Under a 430 x 280 mm rack case, this part closes the bottom and carries a circuit board of up to 2.5 kg with 117 V on its solder side. The board's underside must sit 10.5 mm above it. With the middle of the case's front edge as datum, the board's screws are at x = -183, -20 and 143 by y = 52, 148 and 244 mm, with more at (62, 62), (-180, 181), (-114, 52) and (-141, 225). M3 threads in the case's ledges are at x = ±206.5, y = 15.5, 139.5 and 263.5, and at (0, 272). A stiff cross member with seven M3 threads, 60 mm apart about x = 0, sits on it at y = 34. Below the case there is 4.5 mm for this part and its screw heads together. 100 are needed yearly, for dry indoor use.

The solder side above is live, so the plate stays closed, with no vents. It is flat aluminium 5052-H32, 1.5 mm thick, laser cut to 422.4 x 275 mm with 1 mm corners. That lies inside the case's outline and covers all the ledge threads.

The 13 board positions are 4.2 mm holes for clinched standoffs. These sit flush underneath and leave the board's screws reachable from above. A standoff 12 mm long, flush with the underside, gives the 10.5 mm gap.

The other 14 holes are 3.4 mm clearance for M3 screws from below, whose 2.4 mm heads and the sheet take 3.9 of the 4.5 mm there. Folded edges would add stiffness, but the case ledges hold three edges and the cross member supports the front, so the plate needs no bends.

CAD program (FreeCAD, mm):

```python
"""Bottom plate, top up. The origin is the middle of its underside, 139.5 mm behind the case's front edge; y runs to the rear."""

import FreeCAD as App
import Part
from FreeCAD import Vector

M3_CLEAR = 3.4
M3_CLINCH = 4.2
PANEL_R = 1
BODY_W = 430
SIDE_L = 279
SHEET = 1.5
LEDGE_INSET = 8.5
REAR_Y = SIDE_L + SHEET
LEDGE_PITCH = 124
LEDGE_HOLES = [(i * (BODY_W / 2 - LEDGE_INSET), SIDE_L / 2 + k * LEDGE_PITCH) for i in (-1, 1) for k in (-1, 0, 1)] + [(0, REAR_Y - LEDGE_INSET)]
PERF_X = 6.4
PERF_Y = 5.5
PERF_COLUMNS = 66
PERF_ROWS = 50
COVER_W = PERF_COLUMNS * PERF_X
COVER_L = PERF_ROWS * PERF_Y
COVER_Y = SIDE_L / 2
PRESET_Y = 24
BRACKET_T = 2
BRACKET_ROW = 12
BRACKET_PITCH = 60
BRACKET_SCREWS = 7
BRACKET_Y = PRESET_Y - BRACKET_T
BRACKET_HOLES = [((k - BRACKET_SCREWS // 2) * BRACKET_PITCH, BRACKET_Y + BRACKET_ROW) for k in range(BRACKET_SCREWS)]
BOARD_W = 340
BOARD_L = 206
BOARD_AT = (-20, 148)
BOARD_MARGIN = 7
BOARD_SCREWS = [(BOARD_AT[0] + i * (BOARD_W / 2 - BOARD_MARGIN), BOARD_AT[1] + k * (BOARD_L / 2 - BOARD_MARGIN))
                for i in (-1, 0, 1) for k in (-1, 0, 1)]
BOARD_SCREWS += [(62, 62), (-180, 181), (-114, 52)]  # extra supports, beside a socket, a terminal and a fuse on the board
POWER_PILLAR = (-141, 225)
BOARD_HOLES = BOARD_SCREWS + [POWER_PILLAR]

p = Part.makeBox(COVER_W, COVER_L, SHEET, Vector(-COVER_W / 2, -COVER_L / 2, 0))
p = p.makeFillet(PANEL_R, [e for e in p.Edges if e.BoundBox.ZLength > SHEET / 2])

holes = [Part.makeCylinder(M3_CLEAR / 2, SHEET, Vector(x, y - COVER_Y, 0)) for x, y in LEDGE_HOLES + BRACKET_HOLES]
holes += [Part.makeCylinder(M3_CLINCH / 2, SHEET, Vector(x, y - COVER_Y, 0)) for x, y in BOARD_HOLES]

result = p.cut(holes)
Part.show(result)
```
